The upper end of a steering servo closes the gear room against splashes, hangs the servo from its frame and holds three shafts. With X from the body's centre and the joint to the 32.4×16.8 mm body at Z 18.8, it centres and clamps a gear carrier 14.5 mm wide with its rim at Z 21.1, and seats within 0.02 mm a 6×12×3 bearing at X 8.0, Z 28.5 (330 N), a 4 mm bush at X -0.8, Z 27.1–30.1 (290 N), and a 3 mm bush at X -8.6, Z 28.15–30.15. Rubber mounts grooved for a 4.6 mm hole and 2.3 mm thickness sit on 38.8×8.2 mm from Z 23.8, a 5.97 mm shaft with a 6×1 O-ring leaves upward under 108 N sideways at Z 35.1, and 1.4 mm screws reach Z 22.85 at X ±14.8, Y ±7. A rubber gasket 0.4 mm thick and 0.9 mm high stands round the carrier at the joint, the third wheel, under the 4 mm bush, reaches Z 27.95 with a recess 9.6 mm wide down to Z 26.95, and a 6.7×12.1 mm label lies on the roof at X -5.3; 20,000 a year.

Ears, bearing seats and a closed roof in one piece suit a moulding, and PA6-GF30 is stiff enough for the ears. The side load tips the cover with 108 x 10.15 mm, or 67 N up or down at each mount. At the ear's root, 3.2 mm away, that is about 30 MPa.

A mould can't hold 0.02 mm between seats, so they leave it with 0.15 mm of stock and are milled in one set-up, together with the opening for the carrier. That opening is 14.46 mm wide, for a press of 0.04 mm, and its ends stay clear so that only sides and corners locate. Ledges in the corners and a rib on each side press on the carrier's rim.

The bearing seat is 0.06 mm undersize and the bush seats 1 %. Above the bearing, a 7.6 mm gland squeezes the O-ring by 18 %. The screws reach 4 mm into 1.1 mm pilots and cut their own thread there.

The model, in build123d:

```python
"""Top cover, as milled; with stock set to SEAT_STOCK, as it leaves the mould. The deck is the gear carrier, and the register its eight-sided outline."""

import math
from build123d import *

LENGTH, WIDTH, HEIGHT = 32.4, 16.8, 30.8
CORNER_R, EDGE_R, BLEND = 0.7, 0.4, 0.25
UPPER_SEAM = 18.8
DRAFT = 0.6
PRY_LENGTH, PRY_DEPTH = 20.4, 0.35
ROOF_BREAK_X, ROOF_END_Z = -6.7, 29.2
BEVEL_X, BEVEL_Z = 14.7, 29.4
STEP_X, STEP_WIDTH, STEP_TOP = (-10.4, 15.1), 15.0, 31.5
REAR_LOBE_X, REAR_LOBE_R, FRONT_LOBE_R, LOBE_BLEND = -8.25, 4.6, 8.1, 0.8
BOSS_D, BOSS_TOP, RING_D, RING_TOP = 13.4, 32.9, 10.7, 33.3
LABEL_X = -5.3
LABEL_SIZE = (7.0, 12.4)
LABEL_R = 0.5
LABEL_RECESS = 0.3
TAB_SPAN, TAB_WIDTH, TAB_Z, TAB_THICK, TAB_R = 44.0, 16.0, 23.8, 2.3, 0.6
MOUNT_PITCH, MOUNT_D, MOUNT_MOUTH = (38.8, 8.2), 4.6, 2.7
NOTCH_Z = 0.85
REGISTER_X, REGISTER_Y, REGISTER_CUT, REGISTER_R = 15.1, 7.3, 3.3, 2.0
REGISTER_PLAY, LEAD_IN = 0.05, 0.3
DECK_PRESS, SEAM_GAP, GEAR_ROOM_X = 0.04, 0.05, 15.2  # the top cover grips the deck, and clamps it on the middle case before the seam closes
SEAT_STOCK = 0.15  # moulded on the faces that set the gears' centres and end play, and milled off
GLAND_WIDTH = 0.6
GLAND_DEPTH = 0.68
RIB_X = 2.4
HOLD_RIB = (1.6, 0.85)
HOLD_LEDGE = 0.5
CEILING, CEILING_END_Z, BOSS_WALL = 29.9, 28.3, 1.5
SCREW_PITCH = (29.6, 14.0)
SCREW_PILOT_D = 1.1
CASE_SCREW_LENGTH = 22
STAGES = [(0.3, 8, 39, 0.03), (0.3, 11, 41, 0.02), (0.3, 11, 41, 0.02), (0.4, 11, 33, 0.015)]  # 0.3 is the finest hob
CENTRES = [m * (pinion + wheel) / 2 for m, pinion, wheel, _ in STAGES]
OUTPUT_X = 8.0
CENTRE_X = OUTPUT_X - CENTRES[3]
SECOND_X = CENTRE_X - CENTRES[2]
CENTRE_BUSH = (4.0, 3.0)
SECOND_BUSH = (3.0, 2.0)
BUSH_CHAMFER = 0.15
CENTRE_BUSH_Z, SECOND_BUSH_Z, BUSH_PROUD = 27.1, 28.15, 0.2
NYLON_STRAIN = 0.01
BEARING_PRESS = 0.06
UPPER_BEARING, UPPER_BEARING_Z = (6, 12, 3), 28.5
SHAFT_GLAND = (7.6, 1.2)
SHAFT_HOLE_D = 6.2
DECK_RIM_TOP = 21.1
ON_BASE = (Align.CENTER, Align.CENTER, Align.MIN)
SLOPE = math.tan(math.radians(DRAFT))
SCREW_SPOTS = [(sx * SCREW_PITCH[0] / 2, sy * SCREW_PITCH[1] / 2) for sx in (1, -1) for sy in (1, -1)]
COVER_SEATS = [(OUTPUT_X, UPPER_BEARING[1] - BEARING_PRESS, UPPER_BEARING_Z, UPPER_BEARING_Z + UPPER_BEARING[2], LEAD_IN),
               (CENTRE_X, CENTRE_BUSH[0] * (1 - NYLON_STRAIN), CENTRE_BUSH_Z + BUSH_PROUD, CENTRE_BUSH_Z + CENTRE_BUSH[1], BUSH_CHAMFER),
               (SECOND_X, SECOND_BUSH[0] * (1 - NYLON_STRAIN), SECOND_BUSH_Z + BUSH_PROUD, SECOND_BUSH_Z + SECOND_BUSH[1], BUSH_CHAMFER)]


def octagon_points(x, y, cut):
    return [(x, y - cut), (x - cut, y), (cut - x, y), (-x, y - cut), (-x, cut - y), (cut - x, -y), (x - cut, -y), (x, cut - y)]


def register(z, inset=0.0, ledge=0.0, end=None):
    """The register's outline at height z, drawn in by inset all round and by ledge more at the four corners; end moves its two ends out to that X."""
    x = end or REGISTER_X - inset
    cut = REGISTER_CUT + x - REGISTER_X + (inset + ledge) * math.sqrt(2) - inset
    with BuildSketch(Plane.XY.offset(z)) as outline:
        Polygon(*octagon_points(x, REGISTER_Y - inset, cut), align=None)
        fillet(outline.vertices(), REGISTER_R - inset)
    return outline.sketch


def cover_register(z, stock=0.0, ledge=0.0):
    """The top cover's outline round the deck: tight at the sides and corners, clear at the ends."""
    return register(z, REGISTER_PLAY + DECK_PRESS / 2 + stock, ledge, GEAR_ROOM_X)


def turned(points, x=0.0):
    """A half section of (diameter, z) points about the upright axis at x."""
    with BuildSketch(Plane.XZ) as section:
        Polygon(*[(x + d / 2, z) for d, z in points], align=None)
    return section.sketch


def upright(x):
    return Axis((x, 0, 0), (0, 0, 1))


def seat(x, d, mouth, floor, lead, stock=0.0):
    """Half section of a round seat at x with a lead-in at its mouth; the mould leaves stock on its wall and floor."""
    inward, flare = math.copysign(1, floor - mouth), LEAD_IN / 2
    outside, throat, end = mouth - inward * 0.2, mouth + inward * lead * (1 + stock / flare), floor - inward * stock
    return turned([(0, outside), (d + 2 * flare, outside), (d + 2 * flare, mouth), (d - 2 * stock, throat), (d - 2 * stock, end), (0, end)], x)


def edges_at(builder, z):
    return builder.edges().filter_by(lambda e: abs(e.bounding_box().min.Z - z) < 1e-3 and abs(e.bounding_box().max.Z - z) < 1e-3)


def coves(plane, half_width, z):
    """Sections of the blends in the two corners where walls at plus and minus half_width rise from a floor at z."""
    with BuildSketch(plane) as section:
        for side in (1, -1):
            with Locations((side * half_width, z)):
                Rectangle(2 * BLEND, 2 * BLEND)
                with Locations((side * BLEND, BLEND)):
                    Circle(BLEND, mode=Mode.SUBTRACT)
    return section.sketch


stock = 0.0

end, side = LENGTH / 2, WIDTH / 2
tab_top, ledge_z = TAB_Z + TAB_THICK, DECK_RIM_TOP - stock
_, outer, width = UPPER_BEARING
seat_top = UPPER_BEARING_Z + width
with BuildPart() as cover:
    # Body: the ends are widest under the tabs, the sides at the seam
    rim_z = UPPER_SEAM + SEAM_GAP
    with BuildSketch(Plane.XZ):
        foot = end - (TAB_Z - rim_z) * SLOPE
        Polygon((-foot, rim_z), (foot, rim_z), (end, TAB_Z), (end - (BEVEL_Z - TAB_Z) * SLOPE, BEVEL_Z), (BEVEL_X, HEIGHT),
                (ROOF_BREAK_X, HEIGHT), ((ROOF_END_Z - TAB_Z) * SLOPE - end, ROOF_END_Z), (-end, TAB_Z), align=None)
    extrude(amount=WIDTH, both=True)
    with BuildSketch(Plane.YZ):
        top = side - (HEIGHT - rim_z) * SLOPE
        Polygon((-side, rim_z), (side, rim_z), (top, HEIGHT), (-top, HEIGHT), align=None)
    extrude(amount=LENGTH, both=True, mode=Mode.INTERSECT)
    fillet(cover.edges().filter_by(lambda e: abs(e.tangent_at(0.5).Z) > 0.99), CORNER_R)
    fillet(cover.edges().filter_by(lambda e: e.bounding_box().min.Z > ROOF_END_Z - 0.1 and (abs(e.center().Y) > 1 or abs(e.center().X) > end - 1)), EDGE_R)

    # Raised step with a lobe blended in at each end, output boss and label recess
    with BuildSketch(Plane.XY.offset(ROOF_END_Z - EDGE_R)) as step:
        with Locations((OUTPUT_X, 0)):
            Circle(FRONT_LOBE_R)
        Rectangle(LENGTH + 2, STEP_WIDTH, mode=Mode.INTERSECT)
        with Locations((sum(STEP_X) / 2, 0)):
            RectangleRounded(STEP_X[1] - STEP_X[0], STEP_WIDTH, 0.5)
        with Locations((REAR_LOBE_X, 0)):
            Circle(REAR_LOBE_R)
        fillet(step.vertices().filter_by(lambda v: 1 < abs(v.Y) < REAR_LOBE_R), LOBE_BLEND)
    extrude(amount=STEP_TOP - ROOF_END_Z + EDGE_R)
    fillet(edges_at(cover, STEP_TOP), 0.2)
    extrude(coves(Plane.YZ.offset(ROOF_BREAK_X), STEP_WIDTH / 2, HEIGHT), BEVEL_X - EDGE_R - ROOF_BREAK_X)
    with Locations((OUTPUT_X, 0, STEP_TOP)):
        Cone(BOSS_D / 2, BOSS_D / 2 - 0.05, BOSS_TOP - STEP_TOP, align=ON_BASE)
    fillet(edges_at(cover, BOSS_TOP), EDGE_R)
    with Locations((OUTPUT_X, 0, BOSS_TOP)):
        Cylinder(RING_D / 2, RING_TOP - BOSS_TOP, align=ON_BASE)
    fillet(edges_at(cover, RING_TOP), 0.15)
    for z, d, radius in ((STEP_TOP, BOSS_D, BLEND), (BOSS_TOP, RING_D, 0.15)):
        fillet(edges_at(cover, z).filter_by(GeomType.CIRCLE).filter_by(lambda e: abs(e.radius - d / 2) < 1e-3), radius)
    with BuildSketch(Plane.XY.offset(STEP_TOP)):
        with Locations((LABEL_X, 0)):
            RectangleRounded(*LABEL_SIZE, LABEL_R)
    extrude(amount=-LABEL_RECESS, mode=Mode.SUBTRACT)

    # Tabs with four holes for rubber mounting bushes, which open to the ends between rounded horns
    with BuildPart() as tabs:
        with BuildSketch(Plane.XY.offset(TAB_Z)) as plan:
            RectangleRounded(TAB_SPAN, TAB_WIDTH, TAB_R)
            with GridLocations(*MOUNT_PITCH, 2, 2):
                Circle(MOUNT_D / 2, mode=Mode.SUBTRACT)
            with GridLocations(TAB_SPAN, MOUNT_PITCH[1], 2, 2):
                Rectangle(TAB_SPAN - MOUNT_PITCH[0], MOUNT_MOUTH, mode=Mode.SUBTRACT)
            fillet(plan.vertices().filter_by(lambda v: abs(abs(abs(v.Y) - MOUNT_PITCH[1] / 2) - MOUNT_MOUTH / 2) < 1e-3), EDGE_R)
        extrude(amount=TAB_THICK)
        fillet(edges_at(tabs, tab_top), BLEND)
    extrude(coves(Plane.XZ, end - TAB_THICK * SLOPE, tab_top), TAB_WIDTH / 2 - EDGE_R, both=True)

    # Gear room, with ledges in the corners and a rib on each side that clamp the deck
    with BuildPart(mode=Mode.SUBTRACT):
        extrude(cover_register(ledge_z, SEAT_STOCK, HOLD_LEDGE), CEILING - ledge_z, taper=DRAFT)
        with BuildSketch(Plane.XZ):
            Polygon((-end, UPPER_SEAM), (end, UPPER_SEAM), (end, CEILING), (ROOF_BREAK_X, CEILING), (-REGISTER_X, CEILING_END_Z), (-end, CEILING_END_Z), align=None)
        extrude(amount=WIDTH, both=True, mode=Mode.INTERSECT)
        with BuildSketch(Plane.XY.offset(ledge_z)):
            with Locations((RIB_X, REGISTER_Y), (RIB_X, -REGISTER_Y)):
                RectangleRounded(HOLD_RIB[0], 2 * HOLD_RIB[1], 0.2)
        extrude(amount=CEILING - ledge_z, taper=-DRAFT, mode=Mode.SUBTRACT)
        # Bosses for the bearing and both bushes; the centre one dips into the third wheel's recess
        with BuildSketch(Plane.XY.offset(UPPER_BEARING_Z)):
            with Locations((OUTPUT_X, 0)):
                Circle(outer / 2 + BOSS_WALL)
                Rectangle(LENGTH, WIDTH, align=(Align.MIN, Align.CENTER))
        extrude(amount=HEIGHT - UPPER_BEARING_Z, mode=Mode.SUBTRACT)
        with BuildSketch(Plane.XY.offset(CENTRE_BUSH_Z + BUSH_PROUD)):
            with Locations((CENTRE_X, 0)):
                Circle(CENTRE_BUSH[0] / 2 + BOSS_WALL)
            with Locations((OUTPUT_X, 0)):
                Circle(outer / 2 + LEAD_IN / 2, mode=Mode.SUBTRACT)
        extrude(amount=HEIGHT - CENTRE_BUSH_Z, mode=Mode.SUBTRACT)
        with BuildSketch(Plane.XY.offset(SECOND_BUSH_Z + BUSH_PROUD)):
            with Locations((SECOND_X, 0)):
                Circle(SECOND_BUSH[0] / 2 + BOSS_WALL)
                Rectangle(CENTRES[2], BOSS_WALL, align=(Align.MIN, Align.CENTER))
        extrude(amount=HEIGHT - SECOND_BUSH_Z, mode=Mode.SUBTRACT)
    extrude(cover_register(UPPER_SEAM, stock), ledge_z - UPPER_SEAM, mode=Mode.SUBTRACT)
    extrude(register(UPPER_SEAM, -GLAND_WIDTH), GLAND_DEPTH, mode=Mode.SUBTRACT)
    with Locations((0, 0, UPPER_SEAM)):
        Box(PRY_LENGTH, WIDTH + 1, PRY_DEPTH, align=ON_BASE, mode=Mode.SUBTRACT)
    with Locations(*[(x, y, UPPER_SEAM) for x, y in SCREW_SPOTS]):
        Cone(SCREW_PILOT_D / 2, SCREW_PILOT_D / 2 - 0.05, NOTCH_Z + CASE_SCREW_LENGTH + 0.8 - UPPER_SEAM, align=ON_BASE, mode=Mode.SUBTRACT)

    # Seats of the bearing and the bushes, and the O-ring's gland
    gland_top = seat_top + SHAFT_GLAND[1]
    for x, d, mouth, floor, lead in COVER_SEATS:
        revolve(seat(x, d, mouth, floor, lead, stock), upright(x), mode=Mode.SUBTRACT)
    revolve(seat(OUTPUT_X, SHAFT_GLAND[0], seat_top, gland_top, LEAD_IN / 2), upright(OUTPUT_X), mode=Mode.SUBTRACT)
    with Locations((OUTPUT_X, 0, RING_TOP)):
        Hole(SHAFT_HOLE_D / 2, RING_TOP - gland_top)

result = cover.part
```
